The part is the moving half of a folding arm's hinge on a spraying drone. It holds the arm's carbon tube, 40 mm across, and swings up to 101.5° in a cast root.

Datum: the fold axis, z outward along the arm.
- Two pins on the fold axis, one from each side: M14 x 1, with a 90° cone that meets the 14 mm diameter 19.3 mm from the middle.
- Between them passes a flat cable bundle 18.3 mm wide. It leaves toward the tube through a 28 mm round bung at z = 31 to 34.
- The root's cheeks leave a 46.7 mm round space at the axis. Its half shell is 48.2 mm at z = 47 and narrows inward by 0.9° a side. Folded, a 37 mm neck at z = 14 to 28 lands on its sill.
- A lock collar with an M52 x 3 thread works at z = 49 to 70; a 47 mm shaft circlip at z = 71 stops it.

The rotor lifts 230 N at z = 785. Wet, with fertiliser. 8,000 a year.

Nearly every surface is round about the arm, so I turn it from 6061-T6 bar in one chucking. That keeps tube seat, land and thread true to each other. The slot is then milled, the pin holes are tapped and countersunk, and the part is anodised.

A 46.2 mm ball turns between the cheeks. A 20 mm slot through it clears the cables and leaves two lugs for the pins. The bore there is only 18 mm, so the lugs stay thick; it then flares to 28 mm for the bung.

The neck is 37 mm outside and 28 inside. 230 N at about 765 mm bends it with 176 N m, or 53 MPa.

The tube is bonded into a 40.1 mm seat, 46 mm deep, with 0.05 mm all round for adhesive. Outside it a land with the half shell's 0.9° taper carries the open arm, and the M52 thread follows. The circlip's groove, with 2.2 mm of wall, sees 56 MPa, well below yield.

CAD program (FreeCAD, mm):

```python
"""Arm socket."""

import math
import FreeCAD as App
import Part
from FreeCAD import Vector

TUBE_D = 40
TUBE_START = 34
ROOT_BORE = 24.1
ROOT_TIP = 47
ROOT_BORE_DRAFT = 0.9
BALL_R, NECK_R, SOCKET_BORE, SOCKET_END, SOCKET_SLOT, SOCKET_SLOT_END = 23.1, 18.5, 28, 80, 20, 4
LOCK_D, LOCK_PITCH, LOCK_FROM, LOCK_TO, LOCK_TURNS = 52, 3, 49, 70, 3
COLLAR_TO = 62
LUG_BORE, LUG_FLARE = 18, (2, 14)  # the bore narrows toward the ball, which leaves two thick lugs beside the slot
PIN_THREAD = 14
PIN_SEAT = 19.3
LOCK_CLIP = (COLLAR_TO + LOCK_TURNS * LOCK_PITCH, 1.75, 44.5)  # place, thickness and groove of the circlip that stops the collar


def tan(a): return math.tan(math.radians(a))


def ball(z): return (math.sqrt(BALL_R ** 2 - z * z), z)


def land(z): return (ROOT_BORE - 0.04 - (ROOT_TIP - z) * tan(ROOT_BORE_DRAFT), z)


def socket_outside():
    r, waist = LOCK_D / 2, math.sqrt(BALL_R ** 2 - NECK_R ** 2)
    z, t, groove = LOCK_CLIP
    return [ball(-16), ball(waist), (NECK_R, 28), land(TUBE_START), land(ROOT_TIP), (land(ROOT_TIP)[0], LOCK_FROM - 1),
            (r, LOCK_FROM + 1), (r, LOCK_TO - 2), (r - 2.5, LOCK_TO),
            (r - 2.5, z), (groove / 2, z), (groove / 2, z + t + 0.1), (r - 2.5, z + t + 0.1),
            (r - 2.5, SOCKET_END - 0.6), (r - 3, SOCKET_END)]


SOCKET_INSIDE = [(TUBE_D / 2 + 0.6, SOCKET_END), (TUBE_D / 2 + 0.05, SOCKET_END - 0.55), (TUBE_D / 2 + 0.05, TUBE_START), (SOCKET_BORE / 2, TUBE_START),
                 (SOCKET_BORE / 2, LUG_FLARE[1]), (LUG_BORE / 2, LUG_FLARE[0]), (LUG_BORE / 2, -16)]


def pin_hole(side):
    """A countersunk hole for a fold pin, with its drill's point, from the ball's side at +x (1) or -x (-1)."""
    r = PIN_THREAD / 2
    sunk = round(PIN_THREAD + 2 * (BALL_R - PIN_SEAT), 1)
    profile = [(0, -1), (sunk / 2 + 1, -1), (r, (sunk - PIN_THREAD) / 2), (r, 16), (0, 16 + 0.6 * r), (0, -1)]
    wire = Part.makePolygon([Vector(side * (BALL_R - depth), radius, 0) for radius, depth in profile])
    return Part.Face(wire).revolve(Vector(0, 0, 0), Vector(1, 0, 0), 360)


def make_arm_socket():
    """Takes the tube; its ball turns between the root's cheeks, and is slotted for the cables."""
    # the profile stands in the YZ plane, so that the ball's seam falls in the slot
    points = [Vector(0, r, z) for r, z in socket_outside() + SOCKET_INSIDE]
    arc = Part.Arc(points[0], Vector(0, BALL_R, 0), points[1]).toShape()
    lines = Part.makePolygon(points[1:] + points[:1])
    profile = Part.Face(Part.Wire([arc] + lines.Edges))
    socket = profile.revolve(Vector(0, 0, 0), Vector(0, 0, 1), 360)

    r, y = SOCKET_SLOT / 2, -(BALL_R + 1)
    left, right = Vector(-r, y, SOCKET_SLOT_END), Vector(r, y, SOCKET_SLOT_END)
    top = Part.Arc(left, Vector(0, y, SOCKET_SLOT_END + r), right).toShape()
    sides = Part.makePolygon([right, Vector(r, y, -BALL_R), Vector(-r, y, -BALL_R), left])
    slot = Part.Face(Part.Wire([top] + sides.Edges)).extrude(Vector(0, 2 * (BALL_R + 1), 0))
    socket = socket.cut(slot)

    for side in (-1, 1):
        socket = socket.cut(pin_hole(side))
    return socket


result = make_arm_socket()
Part.show(result)
```
